Three bound bunches of feathers have to hang from a cord as one lure on a cat toy. Their quills together make a round bundle 4.8 mm across and go in 8 mm deep, where they are glued; the cord is 1.3 mm thick, comes in at the top on the lure's axis, and is held by a knot inside. The piece swings at the end of a springy wand and is chewed and batted, and since every gram up there makes the toy harder to right, it should weigh less than 1 g; 60,000 a year.

Glue has to hold the quills, which rules out PP and points to ABS. Injection moulding makes the whole cup round a single core pin.

- **Bore:** 5 mm, which leaves 0.1 mm of glue round the bundle. It runs 11.5 mm up from the mouth, so 3.5 mm stay free above the quills for the knot.
- **Knot seat:** the bore closes in a cone to a 1.6 mm hole. The cord passes easily, the knot centres itself in the cone, and the lure hangs straight.
- **Outside:** 15 mm long, 9 mm across at the shoulder and 7.2 mm at the mouth. It tapers both ways from the shoulder, where the mould parts, and the coned top leaves no square edge for a tooth.
- **Mass:** the wall is 1 mm at the mouth and nearly 2 mm higher up, about 0.53 cm³ in all, or 0.55 g.

CAD program (CadQuery, mm):

```python
"""Ferrule. Its origin is the cord's hole; the knot lies under its cone."""

import cadquery as cq

FERRULE_L, FERRULE_D, FERRULE_MOUTH_D, FERRULE_TOP_D, FERRULE_CONE = 15, 9, 7.2, 3.6, 3
FERRULE_BORE = 5
CORD_HOLE_D = 1.6

hole, bore = CORD_HOLE_D / 2, FERRULE_BORE / 2
ferrule = (
    cq.Workplane("XZ")
    .polyline([
        (hole, 0),
        (FERRULE_TOP_D / 2, 0),
        (FERRULE_D / 2, -FERRULE_CONE + 0.5),
        (FERRULE_D / 2, -FERRULE_CONE),
        (FERRULE_D / 2 - 0.1, -FERRULE_L / 2),
        (FERRULE_MOUTH_D / 2, -FERRULE_L),
        (bore + 0.06, -FERRULE_L),
        (bore - 0.06, -FERRULE_CONE - 0.5),
        (hole, -1.8),
    ])
    .close()
    .revolve(360, (0, 0, 0), (0, 1, 0))
)

result = ferrule
```
